A plate drawer leaves a dark, heated chamber through a slot in its end wall. The piece wanted frames that slot, carries the door and shuts out light. The datum is the slot's lower front corner on the wall's outer face: x outward, y along, z up. The slot is 137 x 39 mm and also cuts 7 mm into the roof's edge. M3 threads are at (y,z) (-11.5,5.5) and (149.5,5.5). Drawer and plate pass within y 1 to 121, z 1.5 to 32.4. The door, 143.2 mm wide and 7 mm thick, spans y -2.6 to 140.6, turns on 2.5 mm grooved pins at x 11.5, z -7 and reaches 43 mm above their axis; shut, its inner face stands at x 8. A 0.6 mm spring leg needs an anchor at (-1.8,-4.7). A reed switch, 16 x 2.3 x 2.3 mm, belongs near (140.5,22.5). The case's window spans y -7 to 145, z -11.3 to 39.5. Make 1,000 a year.

Everything here faces along the drawer's travel, so the part is moulded in PC-ABS and drawn that way, with no slides. Only the pin holes lie across; they are drilled in a jig.

A 2.5 mm flange takes the two screws. From it a 150 x 49 mm frame reaches through the case's window with about 1 mm all round. The mouth is 137 x 36 mm, and its sill lies 4 mm below the drawer. In front, a recess 144.2 mm wide takes the door. The ledge between recess and mouth, 3 to 4 mm at the sides and 3 mm at the top, is the door's stop and its light trap. The cheeks beside the recess are 2.9 mm thick and grip the pins.

Slots cored from behind keep the walls thin, and one of them, 2.8 mm wide, holds the reed switch. A lip reaches back over the roof and covers the cut in its edge. It stands 0.3 mm above the roof and overlaps the cut by only 1 mm at the back, which would let light in, so black silicone sealant must fill that gap at assembly.

The model, in FreeCAD:

```python
"""Surround. The origin is the whole product's: the brief's datum lies at (419, 47, 98.5), with the axes parallel."""

import math
import FreeCAD as App
import Part
from FreeCAD import Vector

SKIN = 2.5
PIN_D = 2.5
SURROUND_X, SURROUND_Y, SURROUND_Z, STEP_X = 434, (41, 191), (88, 137), 427
MOUTH_Y, MOUTH_Z, SURROUND_SCREWS = (47, 184), (96, 132), [(35.5, 104), (196.5, 104)]  # the mouth passes the drawer with a lidded plate
DOOR_AT = (430.5, 0, 91.5)
DOOR_Y = (44.4, 187.6)
DOOR_L = 43
DOOR_REED = (187.5, 121)
COIL_D = 4.6
COIL_Y = 45.2
HOOD_X = (18, 419)
ROOF_Z = 137.5
DRAFT = 1


def grown(span, by):
    return span[0] - by, span[1] + by


def about(centre, size):
    return centre - size / 2, centre + size / 2


def rounded(y, z, x, r=0):
    """A rectangular wire across X, with its corners rounded by r."""
    if not r:
        corners = [(y[0], z[0]), (y[1], z[0]), (y[1], z[1]), (y[0], z[1])]
        points = [Vector(x, *p) for p in corners]
        return Part.makePolygon(points + points[:1])
    turns = []
    for cy, cz, start in [
        (y[0] + r, z[0] + r, 180),
        (y[1] - r, z[0] + r, 270),
        (y[1] - r, z[1] - r, 0),
        (y[0] + r, z[1] - r, 90),
    ]:
        angles = [math.radians(start + a) for a in (0, 45, 90)]
        turns.append([Vector(x, cy + r * math.cos(a), cz + r * math.sin(a)) for a in angles])
    edges = []
    for turn, following in zip(turns, turns[1:] + turns[:1]):
        edges.append(Part.Arc(*turn).toShape())
        edges.append(Part.LineSegment(turn[-1], following[0]).toShape())
    return Part.Wire(edges)


def brick(y, z, x, r=0):
    """A block drawn from x[0] to x[1]; the draft narrows it on the way."""
    inset = abs(x[1] - x[0]) * math.tan(math.radians(DRAFT))
    wide = rounded(y, z, x[0], r)
    narrow = rounded(grown(y, -inset), grown(z, -inset), x[1], r - inset if r else 0)
    return Part.makeLoft([wide, narrow], True, True)


def surround_mouth():
    return brick(MOUTH_Y, MOUTH_Z, (STEP_X, HOOD_X[1]), 2)


def surround_hollows():
    """Cored out from behind."""
    across, upright = grown(SURROUND_Y, -2.5), grown(MOUTH_Z, -1)
    spans = [
        (across, (SURROUND_Z[0] + 2.2, MOUTH_Z[0] - 1.6)),
        (across, (MOUTH_Z[1] + 1.6, SURROUND_Z[1] - 1.6)),
        (about(44, 2), upright),
        (about(DOOR_REED[0], 2.8), upright),
    ]
    lead_way = brick((DOOR_REED[0], SURROUND_Y[1] + 11), about(DOOR_REED[1], 2), (HOOD_X[1], HOOD_X[1] + 1.3))
    return [lead_way, *[brick(y, z, (HOOD_X[1], STEP_X - SKIN)) for y, z in spans]]


drilled = True

back, (y0, y1), (z0, z1) = HOOD_X[1], SURROUND_Y, SURROUND_Z

flange = brick((y0 - 10, y1 + 10), (z0 - 6, ROOF_Z + 3), (back + SKIN, back), 2)
frame = brick(SURROUND_Y, SURROUND_Z, (back + SKIN, SURROUND_X), 2.5)
frame = frame.makeFillet(1.2, [e for e in frame.Edges if e.BoundBox.XMin > SURROUND_X - 0.01])
tongue = brick(grown(MOUTH_Y, 3), (ROOF_Z + 0.3, ROOF_Z + 2.7), (back, back - 8))  # covers the slot's cut in the roof's edge
surround = flange.fuse(frame).fuse(tongue).removeSplitter()

surround = surround.cut(brick(grown(DOOR_Y, 0.5), (z0 - 5, DOOR_AT[2] + DOOR_L + 0.6), (SURROUND_X, STEP_X), 1))
surround = surround.cut(surround_mouth())
for hollow in surround_hollows():
    surround = surround.cut(hollow)
for y, z in SURROUND_SCREWS:
    surround = surround.cut(Part.makeCylinder(3.6 / 2, SKIN, Vector(back, y, z), Vector(1, 0, 0)))
if drilled:
    coil_at = Vector(back, COIL_Y, DOOR_AT[2] + COIL_D / 2)
    surround = surround.cut(Part.makeCylinder(1 / 2, STEP_X - back, coil_at, Vector(1, 0, 0)))
    pin_at = Vector(DOOR_AT[0], y0, DOOR_AT[2])
    surround = surround.cut(Part.makeCylinder(PIN_D / 2, y1 - y0, pin_at, Vector(0, 1, 0)))

result = surround.removeSplitter()
Part.show(result)
```
